Please close the back of a small gearmotor. The part keeps its can motor in place and lets two leads out.

Datum: output shaft axis at x = y = 0, with z = 0 the rearmost plane allowed.
- The case ends at z = 5. There it is 23.8 x 15.8 mm outside with 1.5 mm corners, and 21.6 x 13.6 inside, centred on x = -4.
- Four 1.4 mm tapping screws come from the front at x = 6.1 and -14.1, y = ±6.1. Their tips reach z = 1. Inside the case each runs through a corner boss, 3.6 mm across at z = 5.
- The can is 10 mm across with flats 8 mm apart in x. Its axis is at x = -10.6 and its rear face at z = 1.5. It must be held forward.
- Two 1.3 mm leads at y = ±0.9 curve out through the back near x = -1.5. Hot melt will anchor them.

The cover must line up before the screws bite. The gearbox is greased and runs indoors. Quantity: 20,000 a year.

It is a shallow ABS tray, 5 mm deep, with a 1.2 mm floor and walls of about 1.1 mm. The outline matches the case's 23.8 x 15.8 mm, so the joint is flush.

The can's rear face is 0.3 mm above the floor. A ring of that height, 6 mm across, fills the gap and holds the can forward. Corner bosses 3.8 mm across take the screws in 1.1 mm pilots that run right through. The screws enter them 4 mm deep with the point.

Three tongues, 1.4 mm high, slide along the case's inner walls with 0.03 mm of play. Chamfered tips find the case before the screws do. The fourth wall gets none, because the can's flat stands only 0.2 mm from it. The two tongues on the long walls therefore stop the cover toward -x as well. They are 16.4 mm long, centred on x = -4, and their ends stand about 0.1 mm from the case's corner bosses. At 6 mm, the length of the third tongue, they would let the cover slide 5.3 mm before the screws bite. The ribs below them run into the cover's own bosses.

The leads pass through a 3.6 x 4.2 mm slot with rounded corners, wide enough for hot melt to flow round them. All features draw one way, so a two-plate mould does.

CAD program (build123d, mm):

```python
"""Motor cover."""

from math import radians, tan
from build123d import *

ON_BASE = (Align.CENTER, Align.CENTER, Align.MIN)
SIDES = (-1, 1)
FINE_DRAFT = 0.6
CASE_L, CASE_W, CASE_R, CASE_WALL, CASE_MID = 24.0, 16.0, 1.6, 1.2, -4.0
COVER_TOP = 5.0
PLATE_Z = 13.5
CASE_SCREWS = [(CASE_MID + sx * 10.1, sy * 6.1) for sx in SIDES for sy in SIDES]
CASE_BOSS_D = 3.8
CASE_PILOT_D = 1.1
TONGUE_T = 1.2
TONGUE_L = 6.0
LONG_TONGUE_L = 16.4  # on the long walls, from boss to boss of the case
RIB_RUN = 0.8  # the ribs under the long tongues run on into the cover's bosses
TONGUE_PLAY = 0.03
COVER_TONGUE_H = 1.4
LEAD_IN = 0.3
CAN_FLATS = 8.0
CAN_L = 12.0
CAN_NOSE_D = 4.0
LEAD_SLOT = (-1.7, 3.6, 4.2)  # x, length, width
LEAD_SLOT_R = 0.8
STAGES = [(0.25, 7, 25), (0.3, 9, 35), (0.3, 10, 34), (0.4, 8, 25)]  # module, pinion, wheel: 148 to 1
CENTRES = [module * (pinion + wheel) / 2 for module, pinion, wheel in STAGES]
IDLER_X = -CENTRES[-1]
CAN_X = IDLER_X - CENTRES[0]


def lean(depth, draft=FINE_DRAFT):
    """How far a drafted wall leans over its depth."""
    return depth * tan(radians(draft))


def case_block(z0, z1, inset=0.0, taper=FINE_DRAFT):
    """The outline of the case, or one inset from it, drawn from z0 to z1."""
    with BuildPart() as block:
        with BuildSketch(Plane.XY.offset(z0)):
            with Locations((CASE_MID, 0)):
                RectangleRounded(CASE_L - 2 * inset, CASE_W - 2 * inset, CASE_R)
        extrude(amount=z1 - z0, taper=taper)
    return block.part


def case_chamber(mouth, floor):
    """A chamber of the case from its open side to its floor, with a boss in each corner."""
    with BuildPart() as chamber:
        add(case_block(mouth, floor, CASE_WALL))
        with Locations(*[Plane((x, y, mouth), z_dir=(0, 0, floor - mouth)) for x, y in CASE_SCREWS]):
            Cone(CASE_BOSS_D / 2 - lean(abs(floor - mouth)), CASE_BOSS_D / 2, abs(floor - mouth), align=ON_BASE, mode=Mode.SUBTRACT)
    return chamber.part


def case_tongues(joint, tip, turns, floor=None, length=TONGUE_L, run=0.0):
    """Chamfered tongues from z = joint to tip that slide in along the case's inner walls, on ribs down to the floor that run on past both ends; turn 0 is the wall at +x."""
    spots = [Location((CASE_MID, 0), turn) * Pos((CASE_W if turn % 180 else CASE_L) / 2 - CASE_WALL - TONGUE_PLAY - TONGUE_T, 0) for turn in turns]
    with BuildPart() as tongues:
        with BuildSketch(Plane.XY.offset(joint)):
            with Locations(*spots):
                Rectangle(TONGUE_T, length, align=(Align.MIN, Align.CENTER))
        extrude(amount=tip - joint, taper=FINE_DRAFT)
        chamfer(tongues.edges().group_by(Axis.Z)[-1 if tip > joint else 0], LEAD_IN)
        if floor:
            with BuildSketch(Plane.XY.offset(joint)):
                with Locations(*spots):
                    Rectangle(TONGUE_T + CASE_WALL / 2, length + 2 * run, align=(Align.MIN, Align.CENTER))
            extrude(amount=floor - joint, taper=-FINE_DRAFT)
    return tongues.part


slot_x, slot_l, slot_w = LEAD_SLOT
with BuildPart() as cover:
    add(case_block(COVER_TOP, 0, 0.1))
    add(case_chamber(COVER_TOP, CASE_WALL), mode=Mode.SUBTRACT)
    with Locations((CAN_X, 0, CASE_WALL)):  # ring that holds the can against the plate
        Cylinder(CAN_FLATS / 2 - 1, PLATE_Z - CAN_L - CASE_WALL, align=ON_BASE)
        Cylinder(CAN_NOSE_D / 2, PLATE_Z - CAN_L - CASE_WALL, align=ON_BASE, mode=Mode.SUBTRACT)
    add(case_tongues(COVER_TOP, COVER_TOP + COVER_TONGUE_H, (0,), floor=CASE_WALL))
    add(case_tongues(COVER_TOP, COVER_TOP + COVER_TONGUE_H, (90, 270), floor=CASE_WALL, length=LONG_TONGUE_L, run=RIB_RUN))  # these stop it along x too
    with Locations(*[(x, y, COVER_TOP) for x, y in CASE_SCREWS]):
        Hole(CASE_PILOT_D / 2)
    with BuildSketch():
        with Locations((slot_x, 0)):
            RectangleRounded(slot_l, slot_w, LEAD_SLOT_R)
    extrude(amount=CASE_WALL, mode=Mode.SUBTRACT)

result = cover.part
```
